This plate closes the body of a spraying drone and shares the load of its four arms with a like plate 35 mm below. Positions are from the body's centre, front toward -y.

- Four hinge forks, one on each diagonal, each with two M4 threads 96 mm out and 11 mm to either side of the diagonal.
- Eight spacers with M3 threads: at (±39, ±39), and 84 mm out on both axes.
- A camera hangs on four rubber dampers for 5 mm holes in 2 mm sheet, at x = ±18, y = -98 and -113.
- The flight controller under the centre must stay in sight.
- A hand pressing on an arm makes its fork pull outward on the plate with 880 N and prise at it.
- Outdoors, in spray mist. 60 a year.

The forks decide the material. Each screw takes 440 N, only 440 / (4 x 2) = 55 MPa of bearing in 2 mm sheet, but the prising adds bending. I estimate 185 MPa around the screws, still to be tested. That is about where 5052 yields, so the plate is 7075-T6, anodised.

It is drilled and cut on the router, which needs no tooling. The corners are drawn out to 125 mm along the diagonals, so that metal surrounds the fork screws on every side. Fork holes are 4.2 mm, a close fit, because those screws work in shear; the spacer holes are an easy 3.4 mm.

A 48 mm wide tab runs forward to y = -119 and leaves 3.5 mm of metal outside the damper holes. An 18 mm hole shows the flight controller. Two chevron windows point forward; their 0.8 mm corners suit a 1.5 mm cutter.

CAD program (FreeCAD, mm):

```python
"""Top plate."""

import math

import FreeCAD as App
import Part
from FreeCAD import Vector

M3_CLEAR = 3.4
M4_CLOSE = 4.2
PLATE_T = 2
BODY_HALF, BODY_FLARE, CORNER_REACH, CORNER_HALF = 89, 60, 125, 11
SPACER_INNER = 39
SPACER_OUTER = 84
TAB_HALF = 24
TAB_Y = -119
DAMPER_X = 18
DAMPER_YS = (-98, -113)
DAMPER_HOLE = 5
SIGHT_D = 18
CHEVRONS = (((0, -60), (19, -32), (0, -46)), ((0, 33), (14, 65), (0, 55)))  # point, wing tip, notch
PIVOT_R = 143
AZIMUTHS = {"front left": 225, "front right": 315, "rear left": 135, "rear right": 45}
FORK_SCREW_X = -47
FORK_SCREW_Y = 11
BOTH = (1, -1)
CORNERS = [(x, y) for x in BOTH for y in BOTH]


def swung(point, angle):
    """A point of a plane, turned about the origin."""
    c, s = math.cos(math.radians(angle)), math.sin(math.radians(angle))
    return (point[0] * c - point[1] * s, point[0] * s + point[1] * c)


SPACERS = [(x * SPACER_INNER, y * SPACER_INNER) for x, y in CORNERS] + [swung((SPACER_OUTER, 0), a) for a in (0, 90, 180, 270)]
FORK_BOLTS = [swung((PIVOT_R + FORK_SCREW_X, s * FORK_SCREW_Y), a) for a in AZIMUTHS.values() for s in BOTH]
DAMPERS = [(s * DAMPER_X, y) for s in BOTH for y in DAMPER_YS]


def outline(points):
    """A closed outline through (x, y, corner radius)."""
    corners = [Vector(x, y, 0) for x, y, r in points]
    arcs = []
    for i, corner in enumerate(corners):
        r = points[i][2]
        back = (corners[i - 1] - corner).normalize()
        ahead = (corners[(i + 1) % len(corners)] - corner).normalize()
        half = back.getAngle(ahead) / 2
        reach = r / math.tan(half)
        middle = (back + ahead).normalize() * (r / math.sin(half) - r)
        arcs.append((corner + back * reach, corner + middle, corner + ahead * reach))
    edges = []
    for i, (start, middle, end) in enumerate(arcs):
        edges.append(Part.Arc(start, middle, end).toShape())
        edges.append(Part.LineSegment(end, arcs[(i + 1) % len(arcs)][0]).toShape())
    return Part.Face(Part.Wire(edges))


def mirrored(half):
    """The whole outline from its half on +x."""
    return [*half, *[(-p[0], *p[1:]) for p in reversed(half) if p[0]]]


def holes(d, points, z0, z1):
    return [Part.makeCylinder(d / 2, z1 - z0, Vector(x, y, z0)) for x, y in points]


def body_outline():
    tip = swung((CORNER_REACH, -CORNER_HALF), 45)
    quarter = [(BODY_HALF, BODY_FLARE, 40), (*tip, 3), (*tip[::-1], 3), (BODY_FLARE, BODY_HALF, 40)]
    return [(*swung(p, a), p[2]) for a in (0, 90, 180, 270) for p in quarter]


edge = body_outline()
tab = [(-TAB_HALF, -BODY_HALF, 3), (-TAB_HALF, TAB_Y, 4), (TAB_HALF, TAB_Y, 4), (TAB_HALF, -BODY_HALF, 3)]
part = outline(edge[:12] + tab + edge[12:]).extrude(Vector(0, 0, PLATE_T))
cuts = []
for point, tip, notch in CHEVRONS:
    cuts.append(outline(mirrored([(*point, 1), (*tip, 0.8), (*notch, 1)])).extrude(Vector(0, 0, PLATE_T)))
cuts += holes(SIGHT_D, [(0, 0)], 0, PLATE_T)
cuts += holes(M3_CLEAR, SPACERS, 0, PLATE_T)
cuts += holes(M4_CLOSE, FORK_BOLTS, 0, PLATE_T)
cuts += holes(DAMPER_HOLE, DAMPERS, 0, PLATE_T)

result = part.cut(cuts)
Part.show(result)
```
